Design the sheet for a servo motor's stator. The stack is 52 mm long, and the motor runs to 3000 rpm with ten poles. All positions are from the axis.

- Housing: a 122.0 mm seat, shrunk on with 0.2 mm of interference.
- Rotor: 79 mm diameter; the gap is 0.5 mm.
- Winding: twelve coils, one to a tooth, each 28 turns of two 1.0 mm wires over a 0.25 mm liner. They are wound in place by a needle 2.6 mm wide.
- End rings: moulded, each with two 1.9 mm pegs, 57.7 mm out on opposite sides. The distance between pegs varies by 0.31 mm either way, yet the ring must not turn.
- A 2 mm pin in the housing, on top, reaches in to 59.8 mm and sets the stack's angle.
- Two M3 screw tips come down to 60.1 mm above the axis, 14.7 mm either side of it.

With 20,000 motors a year, that is about 2.1 million sheets at 0.5 mm.

At 3000 rpm the iron sees 250 Hz, so the sheet is 0.5 mm M400-50A. Millions a year pay for a progressive die, which also punches every locating feature in the same strip.

The ring is one piece, 122.2 mm outside and 80 mm in the bore. Teeth are 10 mm wide. A tooth's flux splits two ways, so the yoke needs about half that, and it keeps at least 4.7 mm. Slot mouths are 3.4 mm, which lets the 2.6 mm needle through.

One peg gets a 2 mm round hole, which locates the end ring. The other gets a radial slot of 2 x 2.8 mm, which takes up 0.05 + 0.45 = 0.5 mm of peg distance and still stops the ring turning. A 2.2 mm notch behind the top tooth takes the pin. Two shallow scallops in the rim give the screw tips room.

CAD program (FreeCAD, mm):

```python
"""Stator lamination."""

import math
import FreeCAD as App
import Part
from FreeCAD import Vector

STATOR_D, STATOR_BORE, SHRINK = 122, 80, 0.2  # the housing goes on at 200 C; at 110 C it still grips by 0.07, which holds over 300 N m
SHEET = 0.5
TEETH, TOOTH_W = 12, 10
SLOT_FROM, SLOT_TO, SLOT_MOUTH, SLOT_R = 41.6, 55.4, 3.4, 0.4  # the shoes' underside along the tooth, the flat floor along the slot
NOTCH_W, NOTCH_FLOOR = 2.2, 59.5
SCALLOP_D, SCALLOP_AT = 6, 61.4  # leave 1.7 under the middle of the two M3 screws' tips
PEG_HOLE = 2
PEG_AT = 57.7
PEG_SLOT_L = 2.8  # a round hole locates the end ring, and a radial slot clocks it whatever it has shrunk
MS_PITCH = 29.4


def polar(radius, angle):
    return radius * math.cos(math.radians(angle)), radius * math.sin(math.radians(angle))


def turn(point, angle):
    c, s = polar(1, angle)
    return point[0] * c - point[1] * s, point[0] * s + point[1] * c


def lean(length, angle):
    """What a wall of that length gives way at that draft."""
    return length * math.tan(math.radians(angle))


def ring_of(points, count):
    return [turn(p, 360 * k / count) for k in range(count) for p in points]


PEGS = ring_of([(PEG_AT, 0)], 2)
SCALLOPS = [(side * MS_PITCH / 2, SCALLOP_AT) for side in (-1, 1)]


def flat(corners):
    """A face through corners (x, y, radius)."""
    points = [Vector(x, y, 0) for x, y, _ in corners]
    arcs = []
    for i, (_, _, radius) in enumerate(corners):
        p = points[i]
        back = (points[i - 1] - p).normalize()
        ahead = (points[(i + 1) % len(points)] - p).normalize()
        half = back.getAngle(ahead) / 2
        reach = radius / math.tan(half)
        middle = p + (back + ahead).normalize() * (radius / math.sin(half) - radius)
        arcs.append((p + back * reach, middle, p + ahead * reach))
    edges = []
    for i, arc in enumerate(arcs):
        edges.append(Part.Arc(*arc).toShape())
        edges.append(Part.LineSegment(arc[2], arcs[(i + 1) % len(arcs)][0]).toShape())
    return Part.Face(Part.Wire(edges))


HALF_PITCH = 180 / TEETH


def slot_side(u, gap):
    """How far from a tooth's middle line the slot's middle lies at u along the tooth, less a gap."""
    return lean(u, HALF_PITCH) - gap / math.cos(math.radians(HALF_PITCH))


def slot_floor(v):
    """How far along a tooth the slot's floor lies at v beside its middle line."""
    return SLOT_TO / math.cos(math.radians(HALF_PITCH)) - lean(v, HALF_PITCH)


def both_sides(half):
    """Points (u, v) beside a tooth and their mirror images beside the next, seen along the slot between them."""
    near = [turn(p, -HALF_PITCH) for p in half]
    return [*near, *[(w, -s) for w, s in reversed(near)]]


def slot_corners():
    """The slot between the tooth on +x and the next, with its mouth running on into the bore."""
    mouth, flank = STATOR_BORE / 2 - 3, TOOTH_W / 2
    half = [(mouth, slot_side(mouth, SLOT_MOUTH / 2)), (SLOT_FROM, slot_side(SLOT_FROM, SLOT_MOUTH / 2)), (SLOT_FROM, flank), (slot_floor(flank), flank)]
    return [(*turn(p, HALF_PITCH), SLOT_R) for p in both_sides(half)]


NOTCH = [(side * NOTCH_W / 2, y, 0.3) for side, y in ((-1, NOTCH_FLOOR), (1, NOTCH_FLOOR), (1, STATOR_D / 2 + 1), (-1, STATOR_D / 2 + 1))]


def peg_slot(x, y):
    """A slot along x with round ends, centred on (x, y)."""
    r, end = PEG_HOLE / 2, PEG_SLOT_L / 2
    straight = end - r
    a, b = Vector(x - straight, y - r, 0), Vector(x + straight, y - r, 0)
    c, d = Vector(x + straight, y + r, 0), Vector(x - straight, y + r, 0)
    return Part.Face(Part.Wire([
        Part.LineSegment(a, b).toShape(),
        Part.Arc(b, Vector(x + end, y, 0), c).toShape(),
        Part.LineSegment(c, d).toShape(),
        Part.Arc(d, Vector(x - end, y, 0), a).toShape(),
    ]))


up = Vector(0, 0, SHEET)

lamination = Part.makeCylinder((STATOR_D + SHRINK) / 2, SHEET)
lamination = lamination.cut(Part.makeCylinder(STATOR_BORE / 2, SHEET))

slot = flat(slot_corners()).extrude(up)
cutters = [slot.rotated(Vector(0, 0, 0), Vector(0, 0, 1), 360 * k / TEETH) for k in range(TEETH)]
cutters.append(flat(NOTCH).extrude(up))
cutters += [Part.makeCylinder(SCALLOP_D / 2, SHEET, Vector(x, y, 0)) for x, y in SCALLOPS]
cutters.append(Part.makeCylinder(PEG_HOLE / 2, SHEET, Vector(*PEGS[0], 0)))
cutters.append(peg_slot(*PEGS[1]).extrude(up))

result = lamination.cut(cutters).removeSplitter()
Part.show(result)
```
